Two busbars meet end to end in a clamped joint, and a pair of these parts, one on each face of the bars, carries the current across. Sizes are in mm from the joint's middle.

- Bars: 6 x 120 aluminium with copper-plated ends. Tips stand 14 either side of the middle, and their last 4 is tapered to 3 thick.
- One bar slides in endwise. The other enters edgewise, as the joint is lowered onto it. The empty slot is 5 wide.
- Poles are at 17 pitch, so 11 is left between bars for two of these parts and an insulator.
- Insulator: a flat seat 110 x 119, with collars of 21.4 diameter at 34 above and below the middle.
- Current: 400 A each, and 17.5 kA for 1 s in a fault.
- Clamping: 38 kN on each bar.
- Indoors, enclosed, in service for decades.
- 3,200 a year.

Space is short, so the metal has to conduct well. Copper 3 mm thick leaves 5 mm for the insulator. In a fault, aluminium of the same section would warm more than twice as much.

The plate is 106 x 115 mm, laser cut. Its narrowest section is at the two 22 mm holes: (115 - 44) x 3 = 213 mm², less 6 mm² for the tapered edges. That is 1.9 A/mm² in service. At 17.5 kA it is 85 A/mm², which warms the copper by about 40 K in 1 s.

The slot is narrower than the bar, so the bar has to wedge it open. On the contact side all four edges are milled to a taper, 1.5 mm deep over 4 mm. The mouth is then 8 mm wide, whether a bar comes in endwise or edgewise.

Flat contact remains over 31 x 107 mm on each bar, at about 11 MPa. Tin plating protects it from corrosion. The holes clear the collars by 0.3 mm all round.

The model, in FreeCAD:

```python
"""Splice plate, laid flat: x runs along the bars and y up the joint, both from its middle; z = 0 is the face on the insulator."""

import FreeCAD as App
import Part
from FreeCAD import Vector

BOLT_Z = 34
SPLICE_L, SPLICE_H, SPLICE_T, SPLICE_HOLE, LEAD_L, LEAD_T = 106, 115, 3, 22, 4, 1.5
BOTH = (1, -1)
BOLTS = [(0, s * BOLT_Z) for s in BOTH]

x, y = SPLICE_L / 2, SPLICE_H / 2
base = Part.makeBox(SPLICE_L, SPLICE_H, SPLICE_T - LEAD_T, Vector(-x, -y, 0))

# leads the bars in, endwise or edgewise
lead = Part.makeWedge(
    -x, SPLICE_T - LEAD_T, -y, -y + LEAD_L, -x + LEAD_L,
    x, SPLICE_T, y, y - LEAD_L, x - LEAD_L,
)
lead.rotate(Vector(0, 0, 0), Vector(1, 0, 0), 90)  # a wedge tapers along y: stand it up along z

splice = base.fuse(lead)
for bx, by in BOLTS:
    splice = splice.cut(Part.makeCylinder(SPLICE_HOLE / 2, SPLICE_T + 2, Vector(bx, by, -1)))

result = splice.removeSplitter()
Part.show(result)
```
